In a small drawing robot, a geared motor of 34 N·mm raises the pen carriage by turning this part under a flat ABS pad. From the level shaft's axis, the pad's face must move between 5.0 and 16.5 mm up, and it reaches from 5 to 18 mm to one side; it presses down with up to 1.3 N, plus the friction of its guides. The shaft is 5 mm across with two flats 3 mm apart over its last 6 mm, and a lip on the carriage 0.6 mm beyond its tip stops anything sliding off; the contact is greased, and 100,000 a year are pressed on by hand.

The pad needs 11.5 mm of travel from a short turn. A round nose of 3 mm radius, 16 mm from the shaft, holds the pad at 3 + 16 × sin θ: 5.0 mm at 7° and 16.5 mm at 58°. The torque is at most 1.3 × 16 = 21 N·mm, which leaves 13 for friction.

The hub's radius is 4.5 mm, so it passes under the lowered pad with 0.5 mm to spare. The flanks fall 5.4° from hub to nose. At the lowest setting of 7° the nose is still the highest point and carries the pad.

Acetal slides well on ABS and moulds to shape. The cam is 6 mm thick, as long as the flats, and its arm is cored from one face to walls of about 1.5 mm; beside the flats the hub's walls are 3 mm. A funnel turns the flats into line during pressing; it takes 1.4 mm of the thickness, which leaves a seat of 4.6 mm to grip them. Four small crush ribs then take up the shaft's tolerance, so the cam has no play.

The model, in OpenSCAD:

```openscad
// Lift cam. The origin is on the shaft's axis, in the cam's face toward the motor; z runs along the level shaft to its tip, and x toward the nose.

$fn = 96;

DRAFT = 0.6;
CAM_REACH = 16;
CAM_HUB = 4.5;
CAM_NOSE = 3;
SHAFT_D = 5;
FLATS = 3;
FLATS_L = 6;
SHAFT_PRESS = 0.02;  // of a hub, on the round
FLATS_PRESS = 0.04;  // and across the flats
// four crush ribs, which still bite on flats 0.1 under size
CRUSH = 0.22;
CRUSH_W = 0.8;
CRUSH_AT = 1.2;
SHAFT_LEAD = 0.3;  // chamfer of the shaft's tip and of a seat's mouth
EPS = 0.01;  // overlap of a cutter with the face it opens

function lean(height, draft = DRAFT) = abs(height) * tan(draft);

// The hole that grips a motor shaft: a funnel turns the flats into line and leads them on between the crush ribs.
module shaft_seat(start, end) {
    r = (SHAFT_D - SHAFT_PRESS) / 2;
    flat = (FLATS - CRUSH) / 2;
    mouth = SHAFT_D / 2 + SHAFT_LEAD;

    intersection() {
        rotate_extrude()
            polygon([
                [0, start - EPS], [mouth, start - EPS], [mouth, start],
                [r, start + 2 * SHAFT_LEAD], [r, end + EPS], [0, end + EPS]
            ]);
        union() {
            // funnel
            rotate([90, 0, 90])
                linear_extrude(2 * SHAFT_D, center = true)
                    polygon([
                        [-mouth, start - EPS], [mouth, start - EPS], [mouth, start],
                        [flat, start + mouth - flat], [flat, end + EPS],
                        [-flat, end + EPS], [-flat, start + mouth - flat], [-mouth, start]
                    ]);
            // between the ribs
            translate([0, 0, start - EPS])
                linear_extrude(end - start + 2 * EPS)
                    difference() {
                        square([SHAFT_D, FLATS - FLATS_PRESS], center = true);
                        for (side = [-1, 1])
                            translate([side * CRUSH_AT, 0])
                                square([CRUSH_W, SHAFT_D], center = true);
                    }
        }
    }
}

// The cam's outline, drawn in by inset at z = 0 and by end_inset at the given height; it goes on straight below z = 0.
module cam_body(height, inset, end_inset, below = 0) {
    hull()
        for (spot = [[0, CAM_HUB], [CAM_REACH, CAM_NOSE]])
            translate([spot[0], 0, 0]) {
                cylinder(h = height, r1 = spot[1] - inset, r2 = spot[1] - end_inset);
                if (below > 0)
                    translate([0, 0, -below])
                        cylinder(h = below, r = spot[1] - inset);
            }
}

module coring() {
    post_r = CAM_HUB - 0.3;
    difference() {
        cam_body(FLATS_L - 1.5, 1.5, 1.6, below = EPS);
        translate([0, 0, -2 * EPS])
            cylinder(
                h = FLATS_L + 2 * EPS,
                r1 = post_r - lean(2 * EPS, 1),
                r2 = post_r + lean(FLATS_L, 1)
            );
    }
}

difference() {
    cam_body(FLATS_L, 0, lean(FLATS_L));
    coring();
    shaft_seat(0, FLATS_L);
}
```
